A robot's tilting wrist body is held by a reducer on one side and by this journal on the other. A fast drive shaft runs through its middle. Levels are from the tilt body's face, outward.

- Tilt body: bore 42 mm; six M4 threads on a 52 mm circle.
- Ball bearing 65 × 90 × 13 mm, from 10 to 23 mm. It must come out together with the journal, toward the outside.
- Shaft seal for a 70 mm track, from 2 to 9 mm.
- Inside, two ball bearings 15 × 32 × 9 mm, from −8 and from 16 mm.
- A pulley hub, 33 mm across, begins at 30 mm.
- It shares a hanging load of about 700 N, more in hard stops, and swings ±145°.
- Grease inside, splashing water outside; 400 a year.

Everything here is round and must share one axis, so it is turned from C45 and ground. C45 can be induction-hardened where the seal rubs, and left tough elsewhere.

From the tilt body outward come a 42 mm spigot 8 mm long, a 70 mm flange as seal track, and the 65 mm journal. The flange is also the bearing's shoulder, and a circlip behind the bearing keeps it on. A cone on the flange's edge leads the seal's lip on.

The screws have to lie inside the bearing, or it couldn't come out with the journal. So six holes run through journal and flange on the 52 mm circle, with their heads on the outer end. Two M5 threads there take a puller.

Inside, 32 mm seats from both ends leave a land of 28 mm between the small bearings. A recess 40 mm across and 2 mm deep keeps the pulley's hub clear.

CAD program (FreeCAD, mm):

```python
"""Trunnion. The tilt body's second journal; the J6 cross shaft runs inside it."""

import FreeCAD as App
import Part
from FreeCAD import Vector
import math


def polar(radius, angle, centre=(0, 0)):
    return (centre[0] + radius * math.cos(math.radians(angle)), centre[1] + radius * math.sin(math.radians(angle)))


def circle(pcd, count, first=0, centre=(0, 0), step=None):
    """A bolt circle."""
    return [polar(pcd / 2, first + k * (step or 360 / count), centre) for k in range(count)]


PITCH = {3: 0.5, 4: 0.7, 5: 0.8, 6: 1, 8: 1.25, 10: 1.5, 12: 1.75, 14: 1, 16: 2}  # ISO 261 coarse; M14 is fine
CLEAR = {3: 3.4, 4: 4.5, 5: 5.5, 6: 6.6, 8: 9, 10: 11, 12: 13.5, 16: 18}  # ISO 273
LEAD_IN = 0.8
PLAY = 0.03  # comes off every spigot and shaft that slips into a seat
K5 = 0.01  # goes on a ground journal; the outer rings slip into H7 seats
TILT_BORE = 42
BEARING_61913, BEARING_6002 = (65, 90, 13), (15, 32, 9)
SHAFT_SPACER, END_FLOAT = (15.2, 19, 15), 0.1  # between the cross shaft's inner rings
TILT_SEAL, TILT_SEAL_LEAD = (70, BEARING_61913[1], 7), (1, 2.5)  # stands between tilt body and bearing, its lip toward the tilt body, where water splashes in; the cone up to its track: deep, long
TRUNNION_FLANGE, TRUNNION_JOURNAL, TRUNNION_RECESS, TRUNNION_L, TRUNNION_SPIGOT = (TILT_SEAL[0], 10), 30, 40, 28, 8  # the flange is that track, hardened and ground; the recess clears the pulley
TRUNNION_PCD = 52
TRUNNION_SCREWS = circle(TRUNNION_PCD, 6, 0)  # through the journal, so that the trunnion comes out with its bearing


def turn(profile):
    """Revolves (radius, level) points about the Z axis."""
    points = [Vector(r, 0, level) for r, level in profile]
    face = Part.Face(Part.makePolygon(points + points[:1]))
    return face.revolve(Vector(0, 0, 0), Vector(0, 0, 1), 360)


def drill(d, depth, spots):
    """Holes of that depth from the journal's end face."""
    return [Part.makeCylinder(d / 2, depth, Vector(x, y, TRUNNION_JOURNAL - depth)) for x, y in spots]


CIRCLIP = {15: (14.3, 1, 1.1, 19.5), 65: (62, 2.5, 2.65, 74)}  # DIN 471: groove, thickness, groove width, outside
TRUNNION_GROOVE = TRUNNION_FLANGE[1] + BEARING_61913[2]
SHAFT_BEARINGS = (-TRUNNION_SPIGOT, BEARING_6002[2] + SHAFT_SPACER[2] - TRUNNION_SPIGOT)
TRUNNION_R = (BEARING_61913[0] + K5) / 2
TRACK_R = TRUNNION_FLANGE[0] / 2
TRUNNION_SIDE = [((TILT_BORE - PLAY) / 2 - LEAD_IN, -TRUNNION_SPIGOT), ((TILT_BORE - PLAY) / 2, LEAD_IN - TRUNNION_SPIGOT), ((TILT_BORE - PLAY) / 2, 0),
                 (TRACK_R - TILT_SEAL_LEAD[0], 0), (TRACK_R, TILT_SEAL_LEAD[1]), (TRACK_R, TRUNNION_FLANGE[1]),
                 (TRUNNION_R, TRUNNION_FLANGE[1]), (TRUNNION_R, TRUNNION_JOURNAL - LEAD_IN), (TRUNNION_R - LEAD_IN, TRUNNION_JOURNAL), (TRUNNION_RECESS / 2, TRUNNION_JOURNAL), (TRUNNION_RECESS / 2, TRUNNION_L)]
SEAT_R = BEARING_6002[1] / 2
TRUNNION_INSIDE = [(SEAT_R + LEAD_IN, TRUNNION_L), (SEAT_R, TRUNNION_L - LEAD_IN), (SEAT_R, SHAFT_BEARINGS[1] - END_FLOAT), (14, SHAFT_BEARINGS[1] - END_FLOAT), (14, SHAFT_BEARINGS[0] + BEARING_6002[2]),
                   (SEAT_R, SHAFT_BEARINGS[0] + BEARING_6002[2]), (SEAT_R, LEAD_IN - TRUNNION_SPIGOT), (SEAT_R + LEAD_IN, -TRUNNION_SPIGOT)]

groove, _, width, _ = CIRCLIP[BEARING_61913[0]]
trunnion = turn(TRUNNION_SIDE + TRUNNION_INSIDE)
trunnion = trunnion.cut(turn([(groove / 2, TRUNNION_GROOVE), (TRUNNION_R + 1, TRUNNION_GROOVE), (TRUNNION_R + 1, TRUNNION_GROOVE + width), (groove / 2, TRUNNION_GROOVE + width)]))

pullers = circle(TRUNNION_PCD, 2, 90)  # the two threads take a puller
trunnion = trunnion.cut(drill(CLEAR[4], TRUNNION_JOURNAL, TRUNNION_SCREWS))
trunnion = trunnion.cut(drill(5 - PITCH[5], 10 + 2 * PITCH[5], pullers))
trunnion = trunnion.cut(drill(5, 10, pullers))

result = trunnion
Part.show(result)
```
